A sheet hood covers a gear motor on the side of a steel beam. Two of these pieces stand beside the motor and hold the hood.

- Beam: flat face, 10 mm wall, with an M8 thread through it for each piece.
- Hood: open toward the beam, 2 mm sheet. Its inner face is 153 mm from the beam when its rim touches the beam. It has 6.6 mm holes opposite the threads, for M6 × 12 button screws.
- The rim must be drawn firmly against the beam, which then carries all sideways knocks.
- Pull on the hood: up to 200 N outward. It weighs about 5 kg.
- Must be fitted and removed from outside with a common spanner.
- Up to 25 mm across.
- Dry workshop; 160 a year.

Length is what matters here: 152 mm from shoulder to end. At 153 mm the hood's back would meet the post just as its rim meets the beam, but only if both are exact. A bent hood can be 0.5 mm too shallow; it would then stop on the posts with its rim 0.5 mm off the beam, and the screws couldn't draw it down. At 152 mm the rim lands first, with 0.5 mm to spare even on such a hood. The screws pull the back of a true hood in by about 1 mm, which presses the rim home.

The piece is sawn from hexagon bar, 13 mm across flats, so a spanner grips it anywhere and no flats need milling. One end is turned to an M8 stud, 10 mm long, which fills the beam's wall. A relief behind the thread lets the shoulder sit flat. The other end has an M6 thread, drilled 15 mm deep; the screw enters by 10.

With the post 1 mm short of the hood's back, the rim takes sideways knocks and the post only sees tension. On the relief's 6.2 mm neck, 200 N makes 7 MPa, and even 2000 N from the sprung sheet would add only 66 MPa. Aluminium 6061-T6 is ample for that, turns quickly and needs no coating indoors.

The part in CadQuery (millimetres):

```python
"""Hood post."""

import math

import cadquery as cq

PITCH = {3: 0.5, 4: 0.7, 5: 0.8, 6: 1, 8: 1.25, 10: 1.5, 12: 1.75, 16: 2, 20: 2.5}
POST_AF, POST_M, POST_STUD, POST_END = 13, 8, 10, 6
HOOD_SIZE = (450, 250, 155)
HOOD_T = 2
HOOD_DRAW = 1  # the post ends so far short of the hood's back, which the screws draw in to press the rim on the beam


def tapped(face, spots, m, engaged):
    """Blind threads for screws that go in by engaged."""
    return face.pushPoints(spots).hole(m, engaged + 3 * PITCH[m])


def turned(profile):
    return cq.Workplane("XZ").polyline(profile).close().revolve(360, (0, 0), (0, 1))


def hexagon_post(length, screw=False):
    """A post with a stud at its foot; screw: with a thread for a hood's screw at its top."""
    r, relief = POST_M / 2, 2.5
    stud = turned([(0, -POST_STUD), (r - 0.8, -POST_STUD), (r, 0.8 - POST_STUD), (r, -relief), (r - 0.9, -relief), (r - 0.9, 0), (0, 0)])
    post = cq.Workplane("XY").polygon(6, POST_AF / math.cos(math.pi / 6)).extrude(length).union(stud)
    if screw:
        post = tapped(post.faces(">Z").workplane(origin=(0, 0, length)), [(0, 0)], POST_END, 12)
    return post


POST_L = {"base": 195, "turret": 210, "elbow": 145, "hood": HOOD_SIZE[2] - HOOD_T - HOOD_DRAW}

result = hexagon_post(POST_L["hood"], screw=True)
```
